The last bending link of a robot wrist swings between two cheeks 130 mm apart, with 64 mm of free radius beside them. Counted from the wrist centre, one side bolts to a reducer output at 39 mm (67 mm pilot, eight M8 on 42 mm, driven from the opposite side) behind an 86 × 100 × 8 mm seal. The other side runs on a 60 × 78 × 10 mm bearing, 44 to 54 mm out, behind a 65 × 85 × 8 mm seal. At right angles, a second reducer seats at 92 mm (70 mm pilot, sixteen M3 on 79 mm), and a 42 mm bearing housing at 68 mm (four M4 on 55 mm). Mitre gears inside need grease. Peak torque is 204 N m; IP65; 300 a year.

Two crossing axes must meet inside one light, greasetight body, so it is an A356 sand casting with two cores, bored from three sides. It is a 122 mm drum, 126 mm wide, which leaves 2 mm at each cheek, with a round nose for the second reducer.

The reducer's M8 screws can only come through the opposite bearing. The bore behind that bearing is therefore 60 mm: the 42 mm screw circle plus 13 mm heads needs 55. They clamp an 11 mm floor. At 12 kN each and friction of 0.15 they hold 8×12×0.15×21 = 302 N m, above the 204 N m peak.

The bearing's outer ring turns with the body, so its seat is 77.98 mm, a 0.02 mm press. The seals sit in 85 and 100 mm recesses outside. In the nose, stepped bores of 93, 70 and 42 mm take reducer and bearing housing. Two M8 threads, 34 mm apart, fill and vent the gear room.

The model, in CadQuery:

```python
"""Tilting body."""

import math
import cadquery as cq

STOCK = 3  # on each machined face of a casting
LEAD_IN = 0.8  # chamfer at the mouth of a seat
PRESS = 0.02
CAST_TICK = 1.5
PITCH = {3: 0.5, 4: 0.7, 8: 1.25}
TAP_DRILL = {3: 2.5, 4: 3.3}
CLEARANCE = {8: 9}
DRILL_POINT = 140  # carbide


def seat_cutter(plane, face, steps):
    """A faced ring and the bores in it: steps of (diameter, depth below the plane). The plane's y points out of the metal."""
    section = [(0, STOCK + 1), (face / 2, STOCK + 1), (face / 2, 0)]
    top = 0
    for d, depth in steps:
        if depth - top > 3:  # a shallow relief has no lead-in
            section += [(d / 2 + LEAD_IN, -top), (d / 2, -top - LEAD_IN)]
        else:
            section.append((d / 2, -top))
        section.append((d / 2, -depth))
        top = depth
    section.append((0, -top))
    return cq.Workplane(plane).polyline(section).close().revolve(360, (0, 0, 0), (0, 1, 0))


def tap_cutter(size, length, grip):
    """A blind tapped hole along +z, for a cap screw whose head bears grip above the thread."""
    depth = math.ceil(length - grip + 2 * PITCH[size])
    drill = TAP_DRILL[size]
    deep = depth + 3 * PITCH[size]
    tip = deep + drill / 2 / math.tan(math.radians(DRILL_POINT / 2))
    return (
        cq.Workplane("XZ")
        .polyline([(0, -1), (size / 2, -1), (size / 2, depth), (drill / 2, depth), (drill / 2, deep), (0, tip)])
        .close()
        .revolve(360, (0, 0, 0), (0, 1, 0))
        .val()
    )


B61812 = (60, 78, 10)

J5_UNIT = dict(output=67, output_face=39)  # strain wave gear, size 25
TILT_RADIUS, TILT_HALF, NOSE, LIP, LIP_FROM, NOSE_END = 61, 63, 55, 60, 96, 108
TRUNNION_SEAL, SEAL_SEAT_DEPTH, SUPPORT_DEPTH = (65, 85, 8), 8.5, 19
J6_UNIT = dict(flange=92, seat=92, pilot=70)  # strain wave gear, size 20
CARTRIDGE_FLOOR = 68
GREASE_PITCH = 34  # fill and vent over the mitre gears

# Outside of the casting
body = cq.Workplane("XZ").circle(TILT_RADIUS).extrude(TILT_HALF + STOCK, both=True)
nose = cq.Workplane(cq.Plane((0, 0, 0), (0, 1, 0), (-1, 0, 0))).circle(NOSE).extrude(LIP_FROM)
body = body.union(nose).edges("%BSPLINE").fillet(10)

# Lip round the nose, its back corner rounded
turn = math.atan2(LIP - (NOSE - 1), 2)
setback = 1.5 * math.tan(turn / 2)
lip = (
    cq.Workplane("XY")
    .moveTo(-(LIP_FROM - 2), 0)
    .lineTo(-(LIP_FROM - 2), NOSE - 1)
    .lineTo(-LIP_FROM + setback * math.cos(turn), LIP - setback * math.sin(turn))
    .tangentArcPoint((-LIP_FROM - setback, LIP), relative=False)
    .lineTo(-(NOSE_END - 6), LIP)
    .lineTo(-(NOSE_END - 5.5), LIP - 2)
    .lineTo(-(NOSE_END + STOCK), LIP - 2)
    .lineTo(-(NOSE_END + STOCK), 0)
    .close()
    .revolve(360, (0, 0, 0), (1, 0, 0))
)
body = body.union(lip)

# Grease pad, with draft
flare = 6 * math.tan(math.radians(10))
pad = (
    cq.Workplane("XY", origin=(0, -2, TILT_RADIUS + 2 - 6))
    .slot2D(GREASE_PITCH + 18 + 2 * flare, 18 + 2 * flare, 90)
    .workplane(offset=6)
    .slot2D(GREASE_PITCH + 18, 18, 90)
    .loft(ruled=True)
)
body = body.union(pad)

# A V-groove. The joint stands at zero when its two ticks are in line.
high = CAST_TICK + 1
tick = (
    cq.Workplane("XY", origin=(0, TILT_HALF - 6, TILT_RADIUS + 1 - (high - 0.05)))
    .slot2D(16 + 0.1, 0.1, 90)
    .workplane(offset=high - 0.05)
    .slot2D(16 + 2 * high, 2 * high, 90)
    .loft(ruled=True)
)
body = body.cut(tick)

# Seats
j5_seat = seat_cutter(
    cq.Plane((0, TILT_HALF, 0), (1, 0, 0), (0, 0, 1)),
    132,
    [(100, 8), (90, 20), (J5_UNIT["output"], TILT_HALF - J5_UNIT["output_face"])],
)
support_seat = seat_cutter(
    cq.Plane((0, -TILT_HALF, 0), (1, 0, 0), (0, 0, -1)),
    132,
    [
        (TRUNNION_SEAL[1], SEAL_SEAT_DEPTH),
        (B61812[1] - PRESS, SUPPORT_DEPTH),
        (72, SUPPORT_DEPTH + 2),
        (60, TILT_HALF + 28),
    ],
)
j6_seat = seat_cutter(
    cq.Plane((-NOSE_END, 0, 0), (0, 1, 0), (0, 0, 1)),
    132,
    [
        (J6_UNIT["flange"] + 1, NOSE_END - J6_UNIT["seat"]),
        (J6_UNIT["pilot"], NOSE_END - CARTRIDGE_FLOOR),
        (42, NOSE_END - 20),
    ],
)
body = body.cut(j5_seat).cut(support_seat).cut(j6_seat)

# Holes
j5_holes = (
    cq.Workplane("XZ", origin=(0, J5_UNIT["output_face"], 0))
    .polarArray(42 / 2, 22.5, 360, 8)
    .circle(CLEARANCE[8] / 2)
    .extrude(11 + 0.5)
)
cartridge_tap = tap_cutter(4, 16, 6)
cartridge_holes = (
    cq.Workplane("YZ", origin=(-CARTRIDGE_FLOOR, 0, 0))
    .polarArray(55 / 2, 45, 360, 4)
    .eachpoint(lambda loc: cartridge_tap.moved(loc), True)
)
collar_tap = tap_cutter(3, 40, 33)
collar_holes = (
    cq.Workplane("YZ", origin=(-J6_UNIT["seat"], 0, 0))
    .polarArray(79 / 2, 11.25, 360, 16)
    .eachpoint(lambda loc: collar_tap.moved(loc), True)
)
grease_holes = (
    cq.Workplane("XY", origin=(0, -2, TILT_RADIUS + 2))
    .pushPoints([(0, -GREASE_PITCH / 2), (0, GREASE_PITCH / 2)])
    .circle(8 / 2)
    .extrude(-(34 + 2 * PITCH[8]))
)

result = body.cut(j5_holes).cut(cartridge_holes).cut(collar_holes).cut(grease_holes)
```
